In a painting robot's greased elbow case, this pinion passes roll torque from a planetary reducer to a 56-tooth gear of module 1.5 and 10 mm face at 63 mm centre distance, halving the speed; it carries 60 N·m at peak and turns at 100 rpm. Measured from its rear end, bearings 25 × 37 × 7 sit at 0 to 7 and 84 to 91 mm, the mating gear lies at 42 to 52 mm, and the reducer's 14 mm shaft reaches in 30 mm with a 5 × 5 × 25 key. Two other gears of 87 mm diameter turn on the mating gear's axis at 10 to 20 and 26 to 36 mm and must be cleared, play at this mesh reaches the spray nozzle undivided, and 200 pinions are needed a year.

The ratio and centre distance fix 28 teeth on a 42 mm pitch circle. At peak the tooth force is 60/0.021 = 2,860 N, and bending is about 2,860/(10 × 1.5 × 0.35) = 545 MPa. That calls for a hard tooth on a tough core, so the steel is 16MnCr5, hobbed, case-hardened and ground.

Pinion and journals are one piece, 91 mm long. Its own two bearings take the tooth force, so the reducer's shaft carries torque only.

The teeth are 12 mm wide, 1 mm past the mating gear on each side. The hubs are 29 mm across. That clears the other two gears by 5 mm and lies below the tooth roots, so the hob runs out.

The 14 mm bore is 38 mm long and then opens to 20 mm, which keeps the broached keyway short. Each tooth is thinned by only 0.03 mm to limit play.

CAD program (CadQuery, mm):

```python
"""Roll pinion."""

import math
import cadquery as cq

LEAD_IN = 0.5  # chamfer of seats and shaft ends
K5 = 0.01
ROLL_BACKLASH = 0.03  # off each tooth; only the roll pair's play reaches the tool undivided


def polar(radius, angle):
    return radius * math.cos(math.radians(angle)), radius * math.sin(math.radians(angle))


def spaced(count, first=0):
    return [first + 360 * k / count for k in range(count)]


KEY_W, KEY_H, KEY_SUNK = 5, 5, 3  # DIN 6885
PLANET_SHAFT = 14
B6805_D, B6805_B = 25, 7
SPLIT_X = -104
TUBE_M = 1.5
PINION_Z = 28
TUBE_GEAR_B = 10
GEAR_GAP = 6
BEND_GEAR_X = SPLIT_X + 3  # rear face of the first gear to clear; the next line gives the mating gear's
ROLL_GEAR_X = BEND_GEAR_X + 2 * (TUBE_GEAR_B + GEAR_GAP)
ROLL_GEAR_L = 42
TAIL_BEARING_X = ROLL_GEAR_X + ROLL_GEAR_L


def tip(module, teeth):
    return module * (teeth + 2)


PINION_TIP = tip(TUBE_M, PINION_Z)
PINION_B = TUBE_GEAR_B + 2
ROLL_PINION_L = TAIL_BEARING_X - SPLIT_X + 2 * B6805_B  # it runs between two bearings of its own, so the planetary takes torque only
OUTSIDE = [
    (B6805_D + K5, B6805_B),
    (29, ROLL_GEAR_X - 1 - SPLIT_X),
    (PINION_TIP, PINION_B),
    (29, ROLL_GEAR_L - PINION_B + 1),
    (B6805_D + K5, B6805_B),
]
INSIDE = [(PLANET_SHAFT, 38), (20, ROLL_PINION_L - 38)]


def flank(steps, outward):
    """Corners (radius, z) along a turned outside (1) or bore (-1), with a chamfer on each edge that stands out."""
    radii = [-outward * math.inf, *(d / 2 for d, _ in steps), -outward * math.inf]
    corners = []
    start = 0
    for k, (_, length) in enumerate(steps):
        r, end = radii[k + 1], start + length
        first, last = (LEAD_IN if outward * (r - other) > LEAD_IN else 0 for other in (radii[k], radii[k + 2]))
        corners += [(r - outward * first, start), (r, start + first)] if first else [(r, start)]
        corners += [(r, end - last), (r - outward * last, end)] if last else [(r, end)]
        start = end
    return corners


def turn(outside, inside):
    """Revolves a turned piece."""
    corners = flank(outside, 1) + flank(inside, -1)[::-1]
    return cq.Workplane("XZ").polyline(corners).close().revolve(360, (0, 0, 0), (0, 1, 0))


def keyway(bore, length):
    """The broach for a hub's keyway toward +x."""
    top = bore / 2 + KEY_H - KEY_SUNK + 0.2
    return cq.Workplane("XY").box(top, KEY_W, length, centered=(False, True, False))


def half_tooth(module, teeth, radius, backlash):
    """Half the angle of a 20 degree involute tooth at that radius."""
    involute = lambda a: math.tan(a) - a
    pitch, pressure = module * teeth / 2, math.radians(20)
    return math.degrees(
        (math.pi * module / 2 - backlash) / (2 * pitch)
        + involute(pressure)
        - involute(math.acos(min(pitch * math.cos(pressure) / radius, 1)))
    )


def hob(module, teeth, z0, z1, backlash):
    """The cutter for spur teeth, with a tooth on +x."""
    pitch = module * teeth / 2
    root, foot, top = pitch - 1.25 * module, pitch - 0.85 * module, pitch + 1.1 * module

    def at(radius, middle, side, more=0):
        return polar(radius, middle + side * (half_tooth(module, teeth, radius, backlash) + more))

    def low(middle, side):
        return at(root, middle, side, math.degrees(0.22 * module / root))

    def hollow(middle, side):
        (x0, y0), (x1, y1) = low(middle, side), at(foot, middle, side)
        sag = side * 0.045 * module / math.hypot(x1 - x0, y1 - y0)
        return (x0 + x1) / 2 + sag * (y1 - y0), (y0 + y1) / 2 - sag * (x1 - x0)

    cutter = cq.Workplane("XY", origin=(0, 0, z0)).circle(top + module)
    for k, middle in enumerate(spaced(teeth)):
        start = low(middle, -1)
        cutter = cutter.lineTo(*start) if k else cutter.moveTo(*start)
        cutter = (
            cutter.threePointArc(hollow(middle, -1), at(foot, middle, -1))
            .threePointArc(at(pitch, middle, -1), at(top, middle, -1))
            .lineTo(*at(top, middle, 1))
            .threePointArc(at(pitch, middle, 1), at(foot, middle, 1))
            .threePointArc(hollow(middle, 1), low(middle, 1))
        )
    return cutter.close().extrude(z1 - z0)


teeth_start = OUTSIDE[0][1] + OUTSIDE[1][1]

result = (
    turn(OUTSIDE, INSIDE)
    .cut(keyway(PLANET_SHAFT, ROLL_PINION_L))
    .cut(hob(TUBE_M, PINION_Z, teeth_start, teeth_start + PINION_B, ROLL_BACKLASH))
)
```
